All switch contacts of a toy's 4.5 V hand control are fixed to one insulating carrier. From the switch's middle, in mm, 2 mm rivets stand at x ±27.5, y ±8 and ±14; at (0, ±20.3); at (±6.5, 0) and (-37, 0); and at x -37, y ±8.5 and ±17.5. Wires are soldered to some of the rivets. The carrier rests on posts at (0, ±12) and (20, 20) and on a partition at its battery end, and 2.9 mm screws hold it at (20, -20) and (-20, 20). Case bosses leave 48.5 mm of width, and battery contacts hang down at x = -42.9. Thumbs push on it with up to 50 N at (±9, ±11), and the heights of all contacts count from its top face. The need is 50,000 a year.

The carrier must insulate, stay flat under a thumb, and stand a soldering iron on its rivets. A moulded thermoplastic would soften round a hot rivet. Phenolic laminate does not melt, and sheet gives a flat top face from which all contacts can be set.

I use 1.5 mm sheet, 74 x 48 mm. The width leaves 0.25 mm to the case bosses on each side. The plate runs from x = -41.5, clear of the hanging battery contacts, to x = 32.5, which leaves 5 mm beyond the last row of rivets.

There are 17 rivet holes of 2.1 mm and two screw holes of 3.2 mm. No hole comes nearer than 2.4 mm to an edge, so the laminate does not split when the rivets are set.

A compound die pierces all the holes and blanks the outline in one stroke, from punching-grade paper laminate. The holes are therefore true to each other, and 50,000 plates a year pay for the die. A laser would be slower and would char the edges, and char conducts. The 3 mm corners help it into the case.

The model, in build123d:

```python
"""Contact plate.

The origin is the middle of the plate's underside, at x = -4.5 from the switch's middle; the contacts lie on the top face, z = 1.5.
PARTITION_X and SWITCH_X count from the middle of the case.
"""

from build123d import *

CLEAR_D = 3.2
CONTACT_Y = 13
CONTACT_RIVET_PITCH = 9
PARTITION_X = -9
SWITCH_X = 32.5
BOARD_SIZE = (74, 48, 1.5)
BOARD_CORNER_R = 3
BOARD_SCREW_AT = 20
BOARD_X = PARTITION_X + BOARD_SIZE[0] / 2 - SWITCH_X
BUTTON_AT = (9, 11)
LEAF_RIVET_Y = 3
LEAF_RIVET_X = 27.5
RIVET_D = 2
YOKE_RIVET_Y = 20.3
STRIP_RIVET_X = 6.5
FEED_RIVET_X = -37
CUT = Mode.SUBTRACT
BOARD_SCREWS = [(SWITCH_X + end * BOARD_SCREW_AT, -end * BOARD_SCREW_AT) for end in (-1, 1)]
LEAF_RIVETS = [(end * LEAF_RIVET_X, side * BUTTON_AT[1] + way * LEAF_RIVET_Y) for end in (-1, 1) for side in (-1, 1) for way in (-1, 1)]
STRIP_RIVETS = [(x, 0) for x in (FEED_RIVET_X, -STRIP_RIVET_X, STRIP_RIVET_X)]
FEED_RIVETS = [(FEED_RIVET_X, side * CONTACT_Y + way * CONTACT_RIVET_PITCH / 2) for side in (-1, 1) for way in (-1, 1)]
CONTACT_RIVETS = [(0, -YOKE_RIVET_Y), (0, YOKE_RIVET_Y), *STRIP_RIVETS, *FEED_RIVETS]
BOARD_HOLES = [*[(x - BOARD_X, y, RIVET_D + 0.1) for x, y in LEAF_RIVETS + CONTACT_RIVETS], *[(x - SWITCH_X - BOARD_X, y, CLEAR_D) for x, y in BOARD_SCREWS]]

with BuildPart() as plate:
    with BuildSketch():
        RectangleRounded(*BOARD_SIZE[:2], BOARD_CORNER_R)
        for x, y, d in BOARD_HOLES:
            with Locations((x, y)):
                Circle(d / 2, mode=CUT)
    extrude(amount=BOARD_SIZE[2])

result = plate.part
```
